A hand truck's 2.5 kg battery should lift off upward for charging, and go back by feel. Design the half of the slide that stays on the truck.

Origin: the rear face of the truck's 2 mm mounting plate, on its centreline, level with its lowest screw hole. x points to the battery, z up.

- The plate has 6.6 mm holes at y = 20, z = 0, 51 and 102, reached from its front.
- The battery's shoe is a dovetail: 64.6 mm wide at x = 6.2, narrowing to 57.2 mm at x = 10.2. Seated, it fills z = 15 to 191.
- The battery's case begins at x = 12.
- A 6 mm locking bolt comes out of the battery at y = 6, z = 3, and ends at x = 2.
- A 4 mm spring pin at y = −10, z = 13 is to stop the shoe.
- Knocks reach 125 N. Outdoor use.

1,000 a year.

A dovetail groove has the same section all along, so I extrude it in 6063-T6 and saw it to 196 mm. This alloy gives clean thin lips and needs no coating here.

The channel is 80 mm wide with a 6 mm back. Its groove is 66 mm wide at the floor and 58 mm at the lips, which leaves the shoe under 1 mm of play each side. The lips end at x = 11.6, 0.4 mm short of the battery's case.

To find the groove by feel, the top 13 mm flare out to 73 mm. The shoe comes to rest on the spring pin.

Three M6 threads in the back take screws from the plate's front, so no head stands in the groove. An 8 mm screw passes the 2 mm plate and uses the full 6 mm. A 7 mm hole receives the locking bolt, which then blocks the battery from sliding up.

The model, in build123d:

```python
"""Battery mount. x and y are the brief's; z is the height above the ground, so the brief's z = 0 is z = 485 here."""

import math
from collections import namedtuple
from build123d import *

BACK_SCREW_Y, BACK_SCREW_Z = 20, (485, 536, 587)
MOUNT_W, MOUNT_T, MOUNT_Z, SHOE_Z, DOVETAIL = 80, 6, (472, 668), (500, 676), (33, 29)
MOUNT_MOUTH = (3.5, 13)
KEY_Z = 488
KEY_BOLT_Y = 6
X = Vector(1, 0, 0)
LOW = (Align.CENTER, Align.CENTER, Align.MIN)
Bore = namedtuple("Bore", "at way d depth tap sink ream", defaults=(0, 0, False))
TAP_DRILL = {3: 2.5, 4: 3.3, 5: 4.2, 6: 5, 8: 6.8, 10: 8.5}


def aim(at, way, x=None):
    """The place at a point whose Z runs along way."""
    return Plane(at, x_dir=x, z_dir=way).location


def cut_holes(holes):
    for h in holes:
        with Locations(aim(h.at, h.way)):
            Cylinder((TAP_DRILL[h.d] if h.tap else h.d) / 2, h.depth, align=LOW, mode=Mode.SUBTRACT)
            if h.tap:
                Cylinder(h.d / 2, h.tap, align=LOW, mode=Mode.SUBTRACT)
            if h.sink:
                Cone(h.sink / 2, h.d / 2, (h.sink - h.d) / 2, align=LOW, mode=Mode.SUBTRACT)


def outline(corners, plane=Plane.XY):
    """A face through corners (x, y) or (x, y, radius)."""
    points, runs = [Vector(*c[:2]) for c in corners], []
    for k, corner in enumerate(corners):
        p, r = points[k], corner[2] if len(corner) > 2 else 0
        a, b = (points[k - 1] - p).normalized(), (points[(k + 1) % len(points)] - p).normalized()
        half = math.radians(a.get_angle(b)) / 2
        runs.append((p + a * r / math.tan(half), p + (a + b).normalized() * (r / math.sin(half) - r), p + b * r / math.tan(half)) if r else (p,))
    edges = []
    for run, after in zip(runs, runs[1:] + runs[:1]):
        if len(run) == 3:
            edges.append(Edge.make_three_point_arc(*run))
        if (after[0] - run[-1]).length > 1e-6:
            edges.append(Edge.make_line(run[-1], after[0]))
    face = Face(Wire(edges))
    return plane.location * (face if face.normal_at().Z > 0 else -face)


def mirrored(half):
    """An outline that is symmetric about Y, from its right half."""
    return half + [(-c[0], *c[1:]) for c in half[::-1] if c[0]]


MOUNT_SECTION = [(x, s * y) for s in (-1, 1) for x, y in ((0, MOUNT_W / 2), (11.6, MOUNT_W / 2), (11.6, DOVETAIL[1]), (10.4, DOVETAIL[1]), (MOUNT_T, DOVETAIL[0]))[::-s]]
SHOE_STOP = (-10, SHOE_Z[0] - 2)
MOUNT_HOLES = [Bore((0, BACK_SCREW_Y, z), X, 6, MOUNT_T, MOUNT_T) for z in BACK_SCREW_Z] + [Bore((0, *SHOE_STOP), X, 4, MOUNT_T), Bore((0, KEY_BOLT_Y, KEY_Z), X, 7, MOUNT_T)]
MOUNT_FLARE = [(DOVETAIL[1], MOUNT_Z[1] - MOUNT_MOUTH[1]), (DOVETAIL[0] + MOUNT_MOUTH[0], MOUNT_Z[1])]

with BuildPart() as mount:
    extrude(outline(MOUNT_SECTION, Plane.XY.offset(MOUNT_Z[0])), MOUNT_Z[1] - MOUNT_Z[0])
    extrude(outline(mirrored(MOUNT_FLARE), Plane.YZ.offset(MOUNT_T)), MOUNT_T, mode=Mode.SUBTRACT)
    cut_holes(MOUNT_HOLES)

result = mount.part
```
